- Backbone under the sheet hood of a sprayer's engine bay. People lean on the hood.
- Datum: x forward from an upright plate at the rear; z down from the underside of the hood's skin; on the machine's middle line.
- Rear: a 4 mm tab stands between the plate and this part.
- One post of 30 mm square tube supports it from below, centred at x 445.
- Two side arms of the same tube meet it at x 235.
- The hood's front wall begins at x 565. The hood's end walls leave a gap 36 mm wide for it.
- Forward of x 500, the tank's roof lies 46 mm below the skin.
- Two hand knobs, M6 x 16, hold the hood down at x 345 and 410.
- Load: 1000 N anywhere along it.
- Heat, vibration, damp.
- 400 a year.

The tank's roof leaves 46 mm of height and the end walls leave 36 mm of width. A 30 mm square tube fits both and meets post and arms flush. It has a 3 mm wall, in S235.

It is 560 mm long. The worst place for the 1000 N is the front end, 119 mm beyond the post. The weakest section is then at the knob hole just behind the post: 110,000 N mm / 1950 mm³ = 56 MPa. With the load midway between post and rear tab it is about 44 MPa, so one post is enough.

The knobs need thread that a 3 mm wall gives poorly, and no hand reaches inside the tube to hold a nut. Two 9 mm holes in the top wall, at x 345 and 410, take M6 rivet nuts. The lower wall stays whole. Saw and drill do all the work.

The model, in build123d:

```python
"""Hood spine.

Here x runs rearward from the tube's front end, which is the brief's x 564, and z runs up from the tube's axis, 15 mm below the skin.
"""

from build123d import *

RIVET_NUT_D = 9
DECK_L = 1510
TUBE_WALL = 3
TUBE_R = 4
HOOD_X0 = 943
SPINE = 30
KNOB_X = (1100, 1165)
TAB_T = 4
DOWN = (0, 0, -1)
CUT = Mode.SUBTRACT


def outline(*corners):
    """A polygon; a corner (u, v, r) is rounded."""
    with BuildSketch() as shape:
        Polygon(*[c[:2] for c in corners], align=None)
        for u, v, *r in corners:
            if r:
                fillet(shape.vertices().sort_by_distance((u, v, 0))[0], r[0])
    return shape.sketch


def rod(start, way, length, d, mode=Mode.ADD):
    add(Solid.make_cylinder(d / 2, length, Plane(start, z_dir=way)), mode=mode)


def bore(start, way, length, d):
    rod(start, way, length, d, CUT)


def box_section(w, h, wall, r=TUBE_R):
    with BuildSketch() as section:
        RectangleRounded(w, h, r)
        RectangleRounded(w - 2 * wall, h - 2 * wall, r - wall, mode=CUT)
    return section.sketch


SPINE_X0 = HOOD_X0 + 3
SPINE_L = DECK_L - TAB_T - SPINE_X0
SPINE_HOLES = [(x - SPINE_X0, DOWN, RIVET_NUT_D, TUBE_WALL) for x in KNOB_X]
length = SPINE_L
size = SPINE
mitred = False
drilled = SPINE_HOLES

with BuildPart() as tube:
    extrude(Plane.YZ * box_section(size, size, TUBE_WALL), length)
    if mitred:
        extrude(outline((0, -size / 2), (length, -size / 2), (length - size, size / 2), (size, size / 2)), size, both=True, mode=Mode.INTERSECT)
    for x, way, d, depth in drilled:
        bore(Vector(x, 0, 0) - Vector(way) * size / 2, way, depth, d)

result = tube.part
```
